An oven door should stay where it is left, so friction is wanted on two flat steel links, 10.5 mm wide, that slide lengthwise past a fixed 6 mm cross pin inside each door rail. A coil spring round the links pushes along them with 375 to 540 N on a washer with a 13 mm bore; this part, one on each outer link face, must carry that force to the pin and press the link sideways. The links' outer faces are 6.2 mm apart, two M6 washers on the pin fill the 3.2 mm between the links, the rail is 25 mm wide inside, the door gets hot, and 240,000 are needed a year.

The spring's force can do two jobs if the washer pushes on a slope. Each shoe is a slice of a 16 mm round body, with its flat face on the link and a cone of 40 degrees to the links' axis at its end. The washer's 13 mm bore sits on both cones and wedges the shoes inward.

At 540 N and a friction of 0.2, I estimate that each shoe presses its link with about 180 N. Each link also rubs on the washer behind it, so four faces give some 145 N a hinge. That needs a test.

A 6.2 mm hole takes the pin, which bears on about 5 mm of the shoe's depth with some 9 MPa. PPS-GF40 stands this and the heat. The cone is repeated at the other end, so the shoe fits either way up. It is injection moulded, with the rubbing face on the parting line, where it stays flat.

The part in FreeCAD (millimetres):

```python
"""Brake shoe. The spring's washer bears on the cones of two shoes and wedges them onto the links: this brake holds the door part open."""

from math import radians, tan
import FreeCAD as App
import Part
from FreeCAD import Vector

ARM_T = 3
LINK_T = 1.5
LINK_OUT = (ARM_T + LINK_T) / 2 + 0.1
LINK_FACE = LINK_OUT + LINK_T / 2
PIN_HOLE = 6.2
SHOE_R = 8
SHOE_BAND = 5
SHOE_END = 9
SHOE_CONE = 40

r = SHOE_R - (SHOE_END - SHOE_BAND) * tan(radians(SHOE_CONE))
points = [(0, -SHOE_END), (r, -SHOE_END), (SHOE_R, -SHOE_BAND), (SHOE_R, SHOE_BAND), (r, SHOE_END), (0, SHOE_END)]
profile = Part.Face(Part.makePolygon([Vector(x, y, -LINK_FACE) for x, y in points + points[:1]]))
shoe = profile.revolve(Vector(0, 0, -LINK_FACE), Vector(0, 1, 0), 360)
upper = Part.makeBox(3 * SHOE_R, 3 * SHOE_END, SHOE_R, Vector(-1.5 * SHOE_R, -1.5 * SHOE_END, 0))
result = shoe.common(upper).cut(Part.makeCylinder(PIN_HOLE / 2, SHOE_R))
Part.show(result)
```
